A hand cutter for steel strap, 19 x 0.6 mm, needs 20,000 of its moving lever a year: blade at one end, lower handle at the other, squeezed with up to 400 N at 180 mm behind the pivot. From the pivot axis and the cutting plane, it turns on a 9.97 mm journal and fills the 7 mm between that plane and a 20 mm disc spring pressing with about 1.2 kN; a fixed 6 mm pin, 15 mm behind the axis and 2 mm below it, reaches 3.3 mm across the plane and must stop it 20 degrees open; when shut, its back meets a fixed shoulder 9.5 mm above the axis, from 27 mm behind. Across the plane lies the foot lever, which carries the fixed cutting edge; its rear edge, which the moving lever must clear, climbs from 25 mm behind the axis and 6.5 mm below it to 38 mm behind and 9.5 mm above. The fixed cutting edge is straight, from 11 to 42 mm ahead on a line that passes 10.5 mm below the axis and climbs forwards at 21 degrees to the shut handle; the strap lies against its rear end, must be able to enter at full opening, and mustn't be pushed out.

A straight edge that lets the strap in by 1.6 mm at 20 degrees would cross its far side at only about 4 degrees, which nearly doubles the force there. A convex one, two straight runs blended with a 120 mm radius, opens as far and crosses the strap at about 4 to 7 degrees, which friction can hold. Shut, it passes the fixed edge by at least 2 mm.

The lever is drop-forged in 42CrMo4, tempered to 30 HRC, with the edge hardened to 56 HRC. Its shank is 16 x 7 mm and its tang 10 x 7 mm. At the tang's front, 400 N x 58 mm on 95 mm³ gives 245 MPa, well below yield.

The back bulges over the pivot to give the spring's 20 mm rim a full seat. A blind track, 6.4 mm wide and 3.6 mm deep, takes the pin, and its end is the open stop. The shut stop is milled on the back.

The part in CadQuery (millimetres):

```python
"""Blade lever."""

import cadquery as cq
from math import atan2, cos, degrees, hypot, radians, sin, tan

OPENING = 20  # rated strap is bitten at 14 and parted at 7
DRAFT, STOCK, EDGE_R, RAMP = 7, 1, 1.5, 25
SHANK_W, TANG_W, TANG_R, NOSE_R = 16, 10, 4.5, 2.8
PANEL_W, PANEL_DEPTH, PANEL_WALL = 7, 0.7, 35
RELIEF = 0.3  # run-out for the grinding wheel
KEY_L, KEY_W, KEY_DEPTH, KEY_FROM_END = 10, 4.5, 1, (11, 27)  # pockets in both faces of the tang, which key the plastic grip moulded over it
EDGE_ANGLE = 21
BLADE_T, LOWER_T, BOSS_END, BOSS_TOP = 7, 7, 44, 12
BACK, TIP_X, LOWER_END = 9.5, -52, 224.5
BLADE_BEVEL, BELLY_AHEAD, BELLY_DROP, BELLY_R = 82, 20, 13.9, 120  # the convex cutting edge
LAP_AT, LAP_ANGLE, LAP_GROOVE_W = (26.7, -6.5), 52, 5
LAND_FROM, LAND_TO, LAND_STOCK = 22, 37.5, 1.5  # milled land on the back, which meets the shut stop
PANEL_X, PANEL_L = 58.5, 41
BORE = 10
SINK = 0.3
PIN_AT = (15, -2)
PIN_D = 6
TRACK_W, TRACK_DEPTH = 6.4, 3.6  # the pin's inner end runs in this track, whose upper end is the open stop
TRACK_R, PIN_ANGLE = hypot(*PIN_AT), degrees(atan2(PIN_AT[1], PIN_AT[0]))
TRACK_FROM, TRACK_TO = PIN_ANGLE - 1, PIN_ANGLE + OPENING - degrees((TRACK_W - PIN_D) / 2 / TRACK_R)


def turned(x, y, angle):
    a = radians(angle)
    return x * cos(a) - y * sin(a), x * sin(a) + y * cos(a)


def jaw(ahead, below):
    """A point ahead of the pivot along the foot's edge, and below the pivot square to it."""
    return turned(-ahead, -below, -EDGE_ANGLE)


BLADE_OUTLINE = [
    ((-66.5, 8), NOSE_R), (jaw(BELLY_AHEAD, BELLY_DROP + 2 * STOCK), BELLY_R), ((3, -12.6), 20),
    ((23, BACK - SHANK_W), 15), ((115, BACK - SHANK_W), 7), ((122, BACK - TANG_W), 10),
    ((LOWER_END, BACK - TANG_W), TANG_R), ((LOWER_END, BACK), TANG_R), ((LAND_TO, BACK), 4),
    ((LAND_TO - 4, BACK + LAND_STOCK), 6), ((LAND_FROM + 4, BACK + LAND_STOCK), 6), ((LAND_FROM, BACK), 4),
    ((10, BACK), 6), ((0, BOSS_TOP), 12), ((-10, BACK), 6)]
LOWER_KEYS = [(LOWER_END - back, BACK - TANG_W / 2) for back in KEY_FROM_END]
BLADE_EDGE = [(58, 13.8), (BELLY_AHEAD, BELLY_DROP), (-12, 9.5)]  # ahead of the pivot, and below it


def corner_arc(before, corner, after, radius):
    """Start, middle and end of the arc that rounds a corner."""
    corner = cq.Vector(*corner)
    back = (cq.Vector(*before) - corner).normalized()
    on = (cq.Vector(*after) - corner).normalized()
    half = back.getAngle(on) / 2
    reach = radius / tan(half)
    middle = corner + (back + on).normalized() * (radius / sin(half) - radius)
    return corner + back * reach, middle, corner + on * reach


def outline(corners):
    points = [point for point, _ in corners]
    side = cq.Workplane("XY")
    for i, (point, radius) in enumerate(corners):
        start, middle, end = corner_arc(points[i - 1], point, points[(i + 1) % len(points)], radius)
        side = side.lineTo(start.x, start.y) if i else side.moveTo(start.x, start.y)
        side = side.threePointArc(middle, end)
    return side.close()


def drafted(corners, depth):
    """What one forging die forms: drafted from the parting, and rounded at the bottom of the cavity."""
    half = outline(corners).extrude(abs(depth), taper=DRAFT).faces(">Z").edges().fillet(EDGE_R)
    return half if depth > 0 else half.mirror("XY")


def bevel(edge, angle):
    """What the wheel takes off an edge: the metal lies to its left, and rises at the angle (falls, if negative)."""
    rise = 10 if angle > 0 else -10
    run = rise / tan(radians(angle))
    way = edge.tangentAt(0)
    plane = cq.Plane(origin=edge.startPoint(), xDir=cq.Vector(-way.y, way.x, 0), normal=way)
    return (
        cq.Workplane(plane)
        .polyline([(-5, -rise / 10), (-run / 10, -rise / 10), (run, rise), (-5, rise)])
        .close()
        .sweep(edge, transition="right")
    )


def blade_edge():
    first, belly, last = [jaw(ahead, below) for ahead, below in BLADE_EDGE]
    start, middle, end = corner_arc(first, belly, last, BELLY_R)
    return (
        cq.Workplane("XY")
        .moveTo(*first)
        .lineTo(start.x, start.y)
        .threePointArc(middle, end)
        .lineTo(*last)
        .wire()
        .val()
    )


def blade_forging():
    # Blade and hub, which run out into the shank on the far side
    slope = tan(radians(RAMP))
    run_out = (
        cq.Workplane("XZ")
        .polyline([
            (BOSS_END - 10, -BLADE_T - 10 * slope),
            (BOSS_END + 200, -BLADE_T - 10 * slope),
            (BOSS_END + 200, -BLADE_T + 200 * slope),
        ])
        .close()
        .extrude(100, both=True)
    )
    forging = (
        drafted(BLADE_OUTLINE, -BLADE_T - STOCK)
        .cut(run_out)
        .union(drafted(BLADE_OUTLINE, LOWER_T / 2))
        .union(drafted(BLADE_OUTLINE, -LOWER_T / 2))
    )

    # The shank rises out of the lap
    across_lap = cq.Plane(
        origin=cq.Vector(*LAP_AT, STOCK),
        xDir=cq.Vector(*turned(0, -1, LAP_ANGLE)),
        normal=cq.Vector(*turned(-1, 0, LAP_ANGLE)),
    )
    forging = forging.cut(
        cq.Workplane(across_lap)
        .polyline([(-STOCK, 0), (10 - STOCK, 10 * slope), (-100, 10), (-100, 0)])
        .close()
        .extrude(100, both=True)
    )

    # Long panel
    forging = (
        forging.copyWorkplane(cq.Workplane("XY", origin=(0, 0, LOWER_T / 2)))
        .pushPoints([(PANEL_X, BACK - SHANK_W / 2)])
        .slot2D(PANEL_L, PANEL_W)
        .cutBlind(-PANEL_DEPTH, taper=PANEL_WALL)
    )

    # Key pockets
    for z, depth in ((LOWER_T / 2, -KEY_DEPTH), (-LOWER_T / 2, KEY_DEPTH)):
        forging = (
            forging.copyWorkplane(cq.Workplane("XY", origin=(0, 0, z)))
            .pushPoints(LOWER_KEYS)
            .slot2D(KEY_L, KEY_W)
            .cutBlind(depth, taper=PANEL_WALL)
        )
    return forging


def make_blade_lever():
    # Seat for the disc spring, and the blunt tip
    lever = blade_forging().intersect(
        cq.Workplane("XY", origin=(TIP_X, 0, -BLADE_T)).box(300, 100, 20, centered=(False, True, False))
    )

    # Land for the shut stop
    lever = lever.cut(
        cq.Workplane("XY", origin=(LAND_FROM - 2, BACK, 0))
        .box(LAND_TO - LAND_FROM + 4, 2 * LAND_STOCK, 3 * BLADE_T, centered=(False, False, True))
    )

    # Lap for the foot lever, with a groove along its shoulder
    for width, floor in ((150, 0), (LAP_GROOVE_W, -RELIEF)):
        lever = lever.cut(
            cq.Workplane("XY", origin=(*LAP_AT, floor))
            .transformed(rotate=(0, 0, LAP_ANGLE))
            .box(150, width, LOWER_T, centered=(True, False, False))
        )

    # Track for the pin
    inner, outer = TRACK_R - TRACK_W / 2, TRACK_R + TRACK_W / 2
    halfway = (TRACK_FROM + TRACK_TO) / 2
    lever = lever.cut(
        cq.Workplane("XY")
        .moveTo(*turned(inner, 0, TRACK_FROM))
        .threePointArc(turned(inner, 0, halfway), turned(inner, 0, TRACK_TO))
        .threePointArc(turned(TRACK_R, TRACK_W / 2, TRACK_TO), turned(outer, 0, TRACK_TO))
        .threePointArc(turned(outer, 0, halfway), turned(outer, 0, TRACK_FROM))
        .threePointArc(turned(TRACK_R, -TRACK_W / 2, TRACK_FROM), turned(inner, 0, TRACK_FROM))
        .close()
        .extrude(-TRACK_DEPTH)
    )

    lever = lever.cut(bevel(blade_edge(), -BLADE_BEVEL))
    return (
        lever.copyWorkplane(cq.Workplane("YX", origin=(0, 0, -BLADE_T)))
        .cskHole(BORE, BORE + 2 * SINK, 90)
    )


result = make_blade_lever()
```
